This plate closes the forward end of a potted battery pack for an underwater vehicle: it is joined for good to a PVC case of 127 × 267 mm with 4 mm walls and 8 mm outside corners, and the pack must end 16 mm beyond the case. The last cell block, 110 mm wide, stands 6 mm out of the case and reaches from 125.5 mm below the pack's centre to 106.5 mm above it. A bridge handle with M5 screws at 112 mm centres and a foot 20 mm high goes on the outside, 123 mm above the centre, and carries half of a 42 kg pack. Resin is poured against the inside up to 94 mm above the centre, with oil over it; the outside sees sea water to 200 m, and 24 are needed a year.

Solvent cement holds best between like plastics, so the plate is PVC, routed from thick sheet to the case's own outline.

A spigot reaches 14 mm into the case with 0.15 mm for cement all round. Its wall is under 2.5 mm thick, which leaves 114 mm inside for the 110 mm block. The plate is hollowed 10 mm deep behind the block, so 6 mm remains, with 4 mm for resin between it and the cells. Once the pack is filled, resin and oil back this thin floor against the sea.

The hollow stops 110 mm above the centre, just over the cells. Above that the full 16 mm stays, and takes two M5 threads 11.5 mm deep without breaking through. Lifting puts 206 N on the handle's bar, about 38 mm out; prying on half the foot's height, 10 mm, that pulls each screw with some 400 N. Round the thread's outside that is under 3 MPa of shear, low for PVC.

The part in CadQuery (millimetres):

```python
"""Battery end plate."""

import cadquery as cq

G_EIGHTH, G_QUARTER = 9.73, 13.16  # pipe threads, ISO 228
PITCH = {2.5: 0.45, 3: 0.5, 4: 0.7, 5: 0.8, 6: 1, 8: 1.25, 10: 1.5, 12: 1.5, 14: 1, 16: 2, 18: 1.5, 20: 1.5, 24: 1.5, G_EIGHTH: 0.907, G_QUARTER: 1.337}
PACK = (726, 127, 267)
PACK_CORNER = 8
CASE_WALL = 4
END_PLATE_T = 6
END_RIM, END_RECESS_TOP = 16, 110  # the end plate is hollowed for the last cell block, and solid behind the handle
END_SPIGOT, END_SPIGOT_WALL, GLUE_GAP = 14, 2.5, 0.15
HANDLE_CENTRES = 112
HANDLE_Z = 123


def tap_drill(size):
    return round(size - PITCH[size], 2 if size <= 3 else 1)


def tapped(size, depth, origin):
    """A blind thread at its major diameter, going in along -x, with the tap drill's room and point under it."""
    r, floor = tap_drill(size) / 2, depth + 2 * PITCH[size]
    return (
        cq.Workplane("XY", origin=origin)
        .polyline([(1, 0), (1, size / 2), (-depth, size / 2), (-depth, r), (-floor, r), (-floor - 0.6 * r, 0)])
        .close()
        .revolve(360, (0, 0), (1, 0))
    )


def case_block(inset, depth, corner=PACK_CORNER - CASE_WALL, top=None):
    """A block along x from the case's end, that lies `inset` inside the case's wall."""
    half = PACK[2] / 2 - CASE_WALL - inset
    top = top or half
    return (
        cq.Workplane("YZ")
        .center(0, (top - half) / 2)
        .rect(PACK[1] - 2 * (CASE_WALL + inset), top + half)
        .extrude(depth)
        .edges("|X")
        .fillet(corner)
    )


plate = cq.Workplane("YZ").rect(*PACK[1:]).extrude(END_RIM).edges("|X").fillet(PACK_CORNER)
spigot = case_block(GLUE_GAP, -END_SPIGOT).cut(case_block(END_SPIGOT_WALL, -END_SPIGOT))
plate = plate.union(spigot)  # cemented into the case
plate = plate.cut(case_block(END_SPIGOT_WALL, END_RIM - END_PLATE_T, top=END_RECESS_TOP))
for side in (1, -1):
    plate = plate.cut(tapped(5, 11.5, (END_RIM, side * HANDLE_CENTRES / 2, HANDLE_Z)))

result = plate
```
